Design the carrying handle for an open copper pail that is also hung over a fire. 500 are needed a year.

Positions are from the floor and the pail's axis:
- Two brass eyes stand opposite each other, centred 104 mm from the axis and 174.8 mm up. Each has a 14 mm opening in a ring 24 mm outside and 8 mm thick, and leans outward 6 degrees.
- The rim is 200 mm across, a 10 mm thick roll with its top at 164.5 mm.
- The handle folds to either side and rests on the rim, leaving the mouth open.
- Raised, it leaves 90 mm above the rim, and room for a gloved hand 90 mm wide.
- Folded, it stays within 140 mm of the axis.
- It carries 200 N at its middle without lasting set.
- It can't leave the eyes in use. The eyes can be threaded on before they are fixed to the pail.
- Flame and soot are normal.

Proof load sets the rod. With 100 N at each eye, 104 mm from the middle, an 8 mm rod sees 207 MPa at the crown. S355 steel allows 355 MPa; a 6 mm rod would see 490 MPa. Steel also stands the flame, and is blackened and oiled against rust.

The arch is a half circle of 89 mm radius. Its crown clears the rim by 106 mm when raised, and folded it lies along the rim.

Each end passes through its eye from inside on a 14 mm bend, turns back on a 20 mm bend and runs along the arch. The gap closes to 2.5 mm, half the 5 mm between the eye's opening and its outside, so the ring can't escape. The tip flicks outward and is rounded to 3 mm.

All bends lie in one plane, with inside radii of 10 mm or more, so simple forms do the bending. The hooks are closed once the loose eyes are on. Folded, they reach 125 mm from the axis.

CAD program (OpenSCAD, mm):

```openscad
// Bail, drawn lying level with its crown toward +X. It swings about Y; the origin is on the pail's axis, 172 mm above the floor.

$fn = 96;

ROD_D = 8;
TIP_R = 3;
ARCH_R = 89;  // a half circle
HOOK_R = 14;
HOOK_ANGLE = 130;
TAIL_R = 20;  // the tail closes on the arch, and shuts the eye in
TAIL_ANGLE = 93;
TAIL_L = 35;
FLICK_ANGLE = 25;
FLICK_L = 4;

// From the crown to one tip: radius, angle, and the straight that follows. The hook may stand so many degrees open.
function bail_bends(opened = 0) = [
    [ARCH_R, -90, 0],
    [HOOK_R, HOOK_ANGLE - opened, 0],
    [TAIL_R, TAIL_ANGLE, TAIL_L + HOOK_R * opened * PI / 180],
    [HOOK_R, -FLICK_ANGLE, FLICK_L]
];

// The point so far from another, in a direction in degrees.
function step(at, length, direction) = at + length * [cos(direction), sin(direction)];

// The point reached by turning through an angle, left if positive.
function along_arc(at, heading, radius, angle) =
    step(at, 2 * radius * sin(abs(angle) / 2), heading + angle / 2);

// Sections of the rod are [centre, heading, radius].

// The rounded end of the rod.
function tip(at, heading) = [
    for (i = [0 : $fn / 4])
        let (a = i * 360 / $fn)
        [step(at, -TIP_R * (1 - sin(a)), heading), heading, ROD_D / 2 - TIP_R * (1 - cos(a))]
];

// The sections that follow a point, through the bends from number i on, to the tip.
function sections(bends, at, heading, i = 0) =
    i == len(bends) ? tip(at, heading) :
    let (
        radius = bends[i][0],
        angle = bends[i][1],
        straight = bends[i][2],
        steps = ceil(max($fn, 2 * radius) * abs(angle) / 360),
        turned = heading + angle,
        end = step(along_arc(at, heading, radius, angle), straight, turned)
    )
    concat(
        [for (k = [1 : steps])
            [along_arc(at, heading, radius, angle * k / steps), heading + angle * k / steps, ROD_D / 2]],
        straight > 0 && i < len(bends) - 1 ? [[end, turned, ROD_D / 2]] : [],
        sections(bends, end, turned, i + 1)
    );

// A round rod skinned over its sections.
module rod(path) {
    n = $fn;
    last = (len(path) - 1) * n;
    points = [
        for (s = path, j = [0 : n - 1])
            let (t = 360 * j / n, side = step(s[0], s[2] * cos(t), s[1] + 90))
            [side[0], side[1], s[2] * sin(t)]
    ];
    skin = [
        for (k = [0 : n : last - n], j = [0 : n - 1])
            let (a = k + j, b = k + (j + 1) % n)
            each [[a, a + n, b + n], [a, b + n, b]]
    ];
    ends = [
        [for (j = [0 : n - 1]) j],
        [for (j = [n - 1 : -1 : 0]) last + j]
    ];
    polyhedron(points = points, faces = concat(skin, ends), convexity = 6);
}

opened = 0;

crown = [HOOK_R + ARCH_R, 0];
half = sections(bail_bends(opened), crown, -90);
other_half = [
    for (i = [len(half) - 1 : -1 : 0])
        let (s = half[i])
        [[s[0][0], -s[0][1]], 180 - s[1], s[2]]
];

rod(concat(other_half, [[crown, -90, ROD_D / 2]], half));
```
